This gear sits on the servo motor that swings a welding robot about its waist. Measure everything from the motor's flange face, along the shaft.

The shaft is 22 mm in diameter from a collar at 9 mm to its end at 45 mm. It has a key 6 mm wide that stands 2.5 mm proud, and an M6 thread in its end for a screw and a 28 mm washer. The mating gear has module 2, 68 teeth thinned by 0.1 mm, and lies between 31 and 47 mm. Its axis is 90 mm away.

Peak torque is 29 N m in both directions, at about 3,000 rpm, in grease. Motor and gear are lowered together through a 52 mm bore, and the chamber's floor is at 52 mm, with a well 18 mm across and 7 mm deep for the screw's head. Quantity: 200 a year.

Module and centre distance settle the teeth: 2 × 90/2 − 68 = 22, with a tip diameter of 48 mm, which passes the 52 mm bore. They are 18 mm wide, 1 mm past the mating gear at each end, so small errors in height cost no contact.

At 29 N m the tooth force is 29/0.022 = 1,320 N, and the root stress about 1,320/(16 × 2 × 0.33) = 125 N/mm². With reversing load and steady wear I choose 16MnCr5, turned, broached, hobbed and case hardened, with the bore ground afterwards.

A 36 mm hub carries the gear up to the motor's collar. The whole piece is 39 mm long and ends 3 mm past the shaft, so the end screw pulls it against the collar and not against the shaft's end. The keyway reaches 13.8 mm from the axis, 0.3 mm above the key, and leaves 5.4 mm between its corners and the tooth roots.

The part in FreeCAD (millimetres):

```python
"""J1 pinion. The motor's flange face lies at z = 209, and its shaft points to -z."""

import math
import FreeCAD as App
import Part
from FreeCAD import Vector


def polar(radius, angle, z=0):
    return Vector(radius * math.cos(math.radians(angle)), radius * math.sin(math.radians(angle)), z)


LEAD = 0.5  # lead-in chamfer
MOTOR_130 = dict(key=(6, 2.5))
J1_REDUCER = dict(sleeve=(100, 41, 80))
CARRIER_SEAT = 82
GEAR_SEAT = CARRIER_SEAT + J1_REDUCER["sleeve"][2]
J1_PINION = dict(module=2, teeth=22, backlash=0.1, start=GEAR_SEAT - 1, end=GEAR_SEAT + 17)
J1_MOTOR_SEAT = 209
J1_PINION_TOP = J1_MOTOR_SEAT - 9
J1_PINION_BLANK = [(22, J1_PINION["start"], LEAD), (48, J1_PINION["start"]), (48, J1_PINION["end"]), (36, J1_PINION["end"], 1), (36, J1_PINION_TOP, LEAD), (22, J1_PINION_TOP, LEAD)]
KEYWAY_TO = 13.8


def chamfered(profile):
    """The corners (diameter, level) of a turned profile; a third size on a corner is its chamfer."""
    corners = []
    for before, corner, after in zip(profile[-1:] + profile, profile, profile[1:] + profile):
        for d, level, *_ in (before, after) if len(corner) > 2 else ():
            part = corner[2] / math.hypot((d - corner[0]) / 2, level - corner[1])
            corners.append((corner[0] + (d - corner[0]) * part, corner[1] + (level - corner[1]) * part))
        corners += [corner] * (len(corner) == 2)
    return corners


def spun(profile):
    points = [Vector(d / 2, 0, level) for d, level in chamfered(profile)]
    half = Part.Face(Part.makePolygon(points + points[:1]))
    return half.revolve(Vector(0, 0, 0), Vector(0, 0, 1), 360)


def gear_gaps(module, teeth, backlash, start, end):
    """The gaps between involute teeth, 20 deg; the first tooth stands on +x."""
    pitch, angle = module * teeth / 2, math.radians(20)
    base, root, tip = pitch * math.cos(angle), pitch - 1.25 * module, pitch + module

    def half(r):
        roll = math.acos(min(base / r, 1))
        return math.degrees((math.pi * module / 2 - backlash) / pitch / 2 + math.tan(angle) - angle - math.tan(roll) + roll)

    low, step = base if base > root + module / 2 else root, 360 / teeth
    radii = [low, (2 * low + tip) / 3, tip + 0.02]
    z = start - 0.01
    one = [polar(r, half(r), z) for r in radii]
    other = [polar(r, step - half(r), z) for r in radii]
    outside = Part.makePolygon([one[2], polar(tip + module, step / 2, z), other[2]])
    bottom = Part.makePolygon([other[0], *[polar(root, a, z) for a in (step - half(low), half(low)) if root < low], one[0]])
    outline = Part.Wire([Part.Arc(*one).toShape(), *outside.Edges, Part.Arc(*reversed(other)).toShape(), *bottom.Edges])
    gap = Part.Face(outline).extrude(Vector(0, 0, end - start + 0.02))
    root_edges = [e for e in gap.Edges
                  if e.BoundBox.ZLength > (end - start) / 2
                  and math.hypot(e.CenterOfMass.x, e.CenterOfMass.y) < root + 0.01]
    gap = gap.makeFillet(0.35 * module, root_edges)
    return [gap.rotated(Vector(0, 0, 0), Vector(0, 0, 1), step * k) for k in range(teeth)]


pinion = spun(J1_PINION_BLANK)

# keyway, DIN 6885
width = MOTOR_130["key"][0]
keyway = Part.makeBox(KEYWAY_TO, width, J1_PINION_TOP - J1_PINION["start"], Vector(0, -width / 2, J1_PINION["start"]))
pinion = pinion.cut(keyway)

pinion = pinion.cut(gear_gaps(**J1_PINION))

result = pinion.removeSplitter()
Part.show(result)
```
